Glue guns and side presses stand on small shelves beside a tray conveyor, and this part joins a shelf to its fixed stand. The stand is a 10 mm upright plate at right angles to the conveyor, with two tapped M8 holes 365 and 405 mm from the conveyor's middle, both 735 mm above the floor. The shelf is 120 mm square; its underside lies at 770 mm, and its middle is normally 375 mm out. For other tray widths it must move 40 mm inward or 35 mm outward, by hand tools. A press pushes back with 480 N, away from the conveyor, 930 mm above the floor, where its pad meets the tray's glued tabs. A year's cells take 48.

The adjustment sets the shape. Both screws share one 11 mm slot, whose centre line runs from 330 to 445 mm off the conveyor's middle. With screws at 365 and 405 mm, that gives exactly 40 mm inward and 35 mm outward, and the two screws keep the shelf level.

The press's 480 N acts along the slot, so friction must hold it. The push also acts 195 mm above the screws; the 94 N m becomes about 2340 N up and down at screws 40 mm apart. With its 240 N share of the push, each screw must hold about 2350 N. An M8 screw at about 14 kN, with a friction factor of 0.15, holds only 2100 N: the bracket would slip and tip back by the slot's play. So the slot is made for M10 screws of class 8.8, which at about 27 kN hold some 4 kN each. The stand's designer is asked to tap its two holes M10 instead of M8.

The bracket is a 10 mm S235 plate, 145 mm long and 57 mm high, laser-cut. Its top edge is straight and carries the shelf, which is welded on. The inner top corner stays square so the weld can run to the shelf's edge.

The model, in CadQuery:

```python
"""Shelf bracket."""

import cadquery as cq

CLEAR = {3: 3.4, 4: 4.5, 5: 5.5, 6: 6.6, 8: 9, 10: 11, 12: 13.5, 16: 17.5}  # ISO 273, medium
CROSS_TRAVEL = (-40, 35)  # all that touches the case's ends is set so far in or out: cases 400 to 550 wide. Another length or height takes change parts
STAND_T = 10
SHELF = (120, 120, 10)
SHELF_TOP = 780
STAND_BOLTS = (365, 405)
STAND_BOLT_Z = 735

near, far, top = STAND_BOLTS[0] - CROSS_TRAVEL[1], STAND_BOLTS[1] - CROSS_TRAVEL[0], SHELF_TOP - SHELF[2]

slot = (
    cq.Workplane("XY")
    .center((near + far) / 2, STAND_BOLT_Z)
    .slot2D(far - near + CLEAR[10], CLEAR[10])
    .extrude(STAND_T)
)

result = (
    cq.Workplane("XY", origin=(near - 15, STAND_BOLT_Z - 22, 0))
    .box(far - near + 30, top - STAND_BOLT_Z + 22, STAND_T, centered=False)
    .edges("|Z and (>X or <Y)")
    .fillet(10)
    .cut(slot)
)
```
